- Needed: 200,000 a year, one per micro servo. It is the first reduction gear after the motor.
- Runs free on a fixed Ø0.8 steel pin; z = 0 at the gear's underside, mm.
- Motor pinion, nylon, on a parallel axis 3.93 away: 9 teeth, module 0.15, shift 0.3, Ø1.72 tips, z -0.1 to 1.5. Reduction 5:1.
- Next wheel, nylon, 4.15 away on the opposite side: 44 teeth, module 0.15, Ø6.74 tips, z 1.15 to 1.75. Reduction 3.67:1.
- Pressure angle 25°, backlash 0.03.
- Thrust faces at z -0.1 (housing boss) and z 2.1 (another gear).
- Housing wall 3.47 from the pin.
- Up to 9,000 rpm unloaded; 0.84 mN m at motor stall.
- Greased at assembly, no later service.

At up to 9,000 rpm friction matters more here than strength. Both partners are nylon, so this gear is acetal, and both meshes get the better-running pair.

The two reductions give a wheel of 45 teeth and a pinion of 12, moulded together. The wheel's 6.74 mm tips leave 0.1 mm to the wall. Its 0.8 mm face lies wholly within the motor pinion's length.

The pinion is the loaded end: 0.84 / 0.89 = 0.94 N at stall, and 0.94 / (0.6 × 0.15 × 0.44) = 24 MPa against acetal's 65. Its rim round the 0.83 mm bore is only 0.315 mm, but the pinion is just 1.1 mm long, which makes it easier to fill.

A 1.3 mm hub ends at z 2.0, 0.1 mm below the gear above, so the thrust rubs near the pin. Three gates sit in shallow sinks under the web, so their torn stubs stay off the gear's underside.

The part in CadQuery (millimetres):

```python
"""First gear."""

import math
import cadquery as cq

LEAD_IN = 0.1  # chamfer on bores, lips and shaft ends
AXIAL_PLAY = 0.1  # at each of the three thrust faces of a stack of gears, whose four heights are held to 0.05 each
STAGES = [(0.15, 9, 45, 0.3, 1.72, 6.74), (0.15, 12, 44, 0.25, 2.16, 6.74), (0.2, 9, 32, 0.4, 2.32, 6.76), (0.25, 8, 25, 0.45, 2.62, 6.62)]
PIN_X, MOTOR_CENTRES = 4.15, 3.93  # from the output axis to the pin, and on to the motor
PRESSURE_ANGLE, BACKLASH, TIP_CLEARANCE = 25, 0.03, 0.05
ROOT_FILLET = 0.25  # in modules
GEAR_Z, FACES = (9, 10.15, 11.1, 12.7), (0.8, 0.6, 1.25, 2.8)  # undersides and widths of the four wheels
GEAR_BORE_D = 0.83
THRUST_D = 1.3
HUB_HIGH = 0.1
GATES, GATE_R, GATE_SINK_D, GATE_SINK_DEEP = 3, 2.25, 0.8, 0.15
CENTRES = [MOTOR_CENTRES, PIN_X, PIN_X, PIN_X]
MESH_SIDES = [180, 180, 0, 180]  # the way from each pinion to its wheel


def involute(angle):
    return math.tan(angle) - angle


def polar(radius, angle):
    return radius * math.cos(angle), radius * math.sin(angle)


def gear_plan(module, teeth, shift, tip, root, first_tooth):
    """An involute gear between these two radii, with a tooth at the angle first_tooth."""
    pressure = math.radians(PRESSURE_ANGLE)
    base = module * teeth / 2 * math.cos(pressure)

    def half(radius):
        """Half the angle that a tooth takes up at this radius."""
        angle = (math.pi / 2 + 2 * shift * math.tan(pressure)) / teeth
        return angle + involute(pressure) - involute(math.acos(min(1, base / radius)))

    radii = [base + (tip - base) * (k / 4) ** 2 for k in range(5)]

    # each flank runs straight inward from the base circle, into a fillet at the root
    fillet = ROOT_FILLET * module
    foot = math.sqrt((root + fillet) ** 2 - fillet**2)
    foot_half = half(base)
    root_half = foot_half + math.asin(fillet / (root + fillet))

    pitch = 2 * math.pi / teeth
    first = math.radians(first_tooth)
    plan = cq.Workplane("XY").moveTo(*polar(root, first - root_half))
    for k in range(teeth):
        middle = first + k * pitch
        right = [polar(r, middle - half(r)) for r in radii]
        left = [polar(r, middle + half(r)) for r in reversed(radii)]
        plan = (
            plan.radiusArc(polar(foot, middle - foot_half), fillet)
            .lineTo(*right[0])
            .spline(right[1:], includeCurrent=True)
            .lineTo(*left[0])
            .spline(left[1:], includeCurrent=True)
            .lineTo(*polar(foot, middle + foot_half))
            .radiusArc(polar(root, middle + root_half), fillet)
            .threePointArc(polar(root, middle + pitch / 2), polar(root, middle + pitch - root_half))
        )
    return plan.close()


def pinion_plan(stage):
    """It has a gap toward its wheel."""
    module, teeth, _, shift, tip_d, wheel_tip_d = STAGES[stage]
    root = CENTRES[stage] - wheel_tip_d / 2 - TIP_CLEARANCE
    return gear_plan(module, teeth, shift, tip_d / 2, root, MESH_SIDES[stage] + 180 / teeth)


def wheel_plan(stage):
    """It has a tooth toward its pinion, and the shift that leaves the backlash at the stage's centres."""
    module, pinion, teeth, pinion_shift, pinion_tip_d, tip_d = STAGES[stage]
    pressure = math.radians(PRESSURE_ANGLE)
    working = math.acos(module * (pinion + teeth) / 2 * math.cos(pressure) / CENTRES[stage])
    shifts = ((involute(working) - involute(pressure)) * (pinion + teeth) - BACKLASH / module) / (2 * math.tan(pressure))
    root = CENTRES[stage] - pinion_tip_d / 2 - TIP_CLEARANCE
    return gear_plan(module, teeth, shifts - pinion_shift, tip_d / 2, root, MESH_SIDES[stage] + 180)


def gate_sinks():
    """Shallow cones in the underside of a gear."""
    sink = cq.Solid.makeCone(GATE_SINK_D / 2, GATE_SINK_D / 2 - GATE_SINK_DEEP, GATE_SINK_DEEP)
    return cq.Workplane("XY").polarArray(GATE_R, 0, 360, GATES).eachpoint(sink)


stage = 0
above = GEAR_Z[2]

hub_top = above - AXIAL_PLAY - GEAR_Z[stage]
pinion_top = hub_top - HUB_HIGH

gear = (
    wheel_plan(stage)
    .extrude(FACES[stage])
    .union(pinion_plan(stage + 1).extrude(pinion_top))
    .union(cq.Workplane("XY").circle(THRUST_D / 2).extrude(hub_top))
    .cut(cq.Workplane("XY").circle(GEAR_BORE_D / 2).extrude(hub_top))
)
gear = gear.faces("<Z").edges(cq.selectors.NearestToPointSelector((0, 0, 0))).chamfer(LEAD_IN / 2)

result = gear.cut(gate_sinks())
```
